A drone's hollow front arm is open underneath. This piece closes it and is also the landing leg.

Datum: x along the arm from its root, z up. The arm's rim lies at z = -5.7 and rises 0.166 per mm from x = 106.6. The arm is 10 mm wide to x = 96, then flares into a round pod of 12 mm radius at x = 115.6, whose wall is 1.2 mm. The hinge needs everything before x = 8. Bosses for 1.7 mm screws (head 3.2 mm) end at z = -3.5 at x = 30 and 100.1, and at the rim at (117.4, ±8.45).

A 6 mm rubber foot must sit at x = 120.1, z = -44.7. Above it stands an aerial, 4.4 mm thick for 12 mm, then 2 mm thick up to 22 mm; its lead goes up into the arm. A hard landing pushes 10 N up through the foot, 10° off z. Left and right arms are mirror images, and one piece should fit both: 100,000 a year.

Lid and leg in one moulding save a joint where the landing load passes. PA6-GF30 gives the stiffness. Everything is symmetrical about the arm's centre line, so one mould serves both arms.

The lid is 1.2 mm thick and follows the rim. Part of a ring, 0.9 mm thick, stands 1.2 mm up inside the pod and centres the lid. At x = 30 and 100.1, cups rise to the arm's bosses and sink the screw heads; two more screws sit beside the leg, where the landing load enters.

The leg is hollow with 1.2 mm walls and opens upward, so the aerial drops in from above and the core draws out the same way. It tapers from about 16 x 13 mm near the lid to 9.4 x 8.6 mm at the foot, which leaves a flat for the 6 mm pad. The arm leans about 10°, so 10 N pushes the foot sideways with only 2 N; over 40 mm that bends the leg's root with less than 1 MPa.

The model, in FreeCAD:

```python
"""Front arm cover."""

import math
import FreeCAD as App
import Part
from FreeCAD import Vector

WALL = 1.2
DRAFT = 0.7
CLEAR = 1.9
HINGE_TILT = 10.5  # degrees between the drone's vertical and the arm's z
FRONT = dict(pivot=(28, -46, 65.5), lean=0, seat=(130, -99.5, 53.5), crank=2, kink=0.166)
BEAM_HALF = 5
BEAM_RIM = -5.7
POD_R = 12
NECK = 19.5
KINK = 9
COVER_START, COVER_TOWER, LEG_SCREW_Y = 8, 2.2, (8.45, -8.45)
LEG_LENGTH = 39.3
LEG_OUT = 4.5


def tan(degrees):
    return math.tan(math.radians(degrees))


def polar(r, degrees):
    return r * math.cos(math.radians(degrees)), r * math.sin(math.radians(degrees))


def rect(w, h, r, x, z):
    """A closed wire at height z: a rectangle about (x, 0) with corners of radius r."""
    arcs = []
    for i, (a, b) in enumerate(((-1, -1), (1, -1), (1, 1), (-1, 1))):
        centre = Vector(x + a * (w / 2 - r), b * (h / 2 - r), z)
        arcs.append([centre + Vector(*polar(r, 180 + 90 * i + turn), 0) for turn in (0, 45, 90)])
    edges = []
    for arc, following in zip(arcs, arcs[1:] + arcs[:1]):
        edges.append(Part.Arc(*arc).toShape())
        edges.append(Part.LineSegment(arc[2], following[0]).toShape())
    return Part.Wire(edges)


def prism(points, z0, z1):
    corners = [Vector(x, y, z0) for x, y in points]
    return Part.Face(Part.makePolygon(corners + corners[:1])).extrude(Vector(0, 0, z1 - z0))


def block(x0, x1, y0, y1, z0, z1):
    return Part.makeBox(x1 - x0, y1 - y0, z1 - z0, Vector(x0, y0, z0))


def post(d, z0, z1, x=0, y=0, draft=DRAFT):
    """A round post of diameter d at z0 that narrows toward z1."""
    return Part.makeCone(d / 2, d / 2 - (z1 - z0) * tan(draft), z1 - z0, Vector(x, y, z0))


def rod(d, z0, z1, x=0, y=0):
    return Part.makeCylinder(d / 2, z1 - z0, Vector(x, y, z0))


def height(line, x):
    (x0, z0), (x1, z1) = next((a, b) for a, b in zip(line, line[1:]) if x <= b[0])
    return z0 + (z1 - z0) * (x - x0) / (x1 - x0)


def span(arm):
    """From the hinge to the motor seat, along the beam."""
    tilt = math.radians(HINGE_TILT)
    axis = Vector(*polar(math.sin(tilt), arm["lean"]), math.cos(tilt))
    reach = Vector(*arm["seat"]) - Vector(*arm["pivot"])
    flat = reach - axis * reach.dot(axis)
    return math.sqrt(flat.Length ** 2 - arm["crank"] ** 2)


def rim_line(arm):
    """The arm's lower rim, (x, z): a front arm's rises under the pod."""
    return [(-40, BEAM_RIM), (span(arm) - KINK, BEAM_RIM), (180, BEAM_RIM + arm["kink"] * (180 - span(arm) + KINK))]


def under_rim(arm, shift=0):
    """All that lies below the rim, moved up by shift."""
    points = [Vector(x, -90, z + shift) for x, z in rim_line(arm)]
    points += [Vector(180, -90, -90), Vector(-40, -90, -90)]
    return Part.Face(Part.makePolygon(points + points[:1])).extrude(Vector(0, 180, 0))


def cover_screws(arm):
    return 30, span(arm) - 15.5


def leg_screws():
    """Beside a front leg's root: x, y and the height of the head's seat."""
    x = span(FRONT) + 1.8
    return [(x, y, height(rim_line(FRONT), x) - 0.9) for y in LEG_SCREW_Y]


def leg(arm, wall):
    """The front leg, moved inward by wall."""
    x, rim = span(arm), height(rim_line(arm), span(arm))
    tip = rim - WALL - LEG_LENGTH
    rows = [(17.6, 14, 5, x + 1.2, rim + 3), (15.4, 12.6, 4.6, x + 1.8, rim - 4), (9.4, 8.6, 3.4, x + LEG_OUT, tip + wall)]
    return Part.makeLoft([rect(w - 2 * wall, h - 2 * wall, r - wall, at, z) for w, h, r, at, z in rows], True, True)


arm = FRONT

end = span(arm)
# the pod's seam is turned into the neck
pod = rod(2 * POD_R + 0.1, -9, 3, end).rotated(Vector(end, 0, 0), Vector(0, 0, 1), 180)
neck = prism([(end - NECK, -BEAM_HALF), (end - 7, -9), (end - 7, 9), (end - NECK, BEAM_HALF)], -9, 3)
plan = block(COVER_START, end - NECK + 0.5, -BEAM_HALF, BEAM_HALF, -9, 3).fuse([pod, neck]).removeSplitter()
ring = rod(2 * (POD_R - WALL) - 0.25, -9, 3, end).cut(rod(2 * (POD_R - WALL) - 2.05, -9, 3, end))
ring = ring.common(block(end - 7, end - 2.4, -20, 20, -9, 3))

cover = plan.cut(under_rim(arm, -WALL)).fuse(leg(arm, 0)).common(under_rim(arm)).removeSplitter()
cover = cover.fuse(ring.common(under_rim(arm, 1.2)).cut(under_rim(arm, -0.5)))
for x in cover_screws(arm):
    cover = cover.fuse(post(5.8, BEAM_RIM - 0.5, BEAM_RIM + COVER_TOWER, x))
cover = cover.removeSplitter()

cover = cover.cut(leg(arm, WALL))
for x in cover_screws(arm):
    cover = cover.cut(rod(3.6, -9, BEAM_RIM + COVER_TOWER - WALL, x)).cut(rod(CLEAR, -9, 0, x))
for x, y, z in leg_screws():
    cover = cover.cut(rod(3.4, -9, z, x, y)).cut(rod(CLEAR, -9, 0, x, y))

result = cover.removeSplitter()
Part.show(result)
```
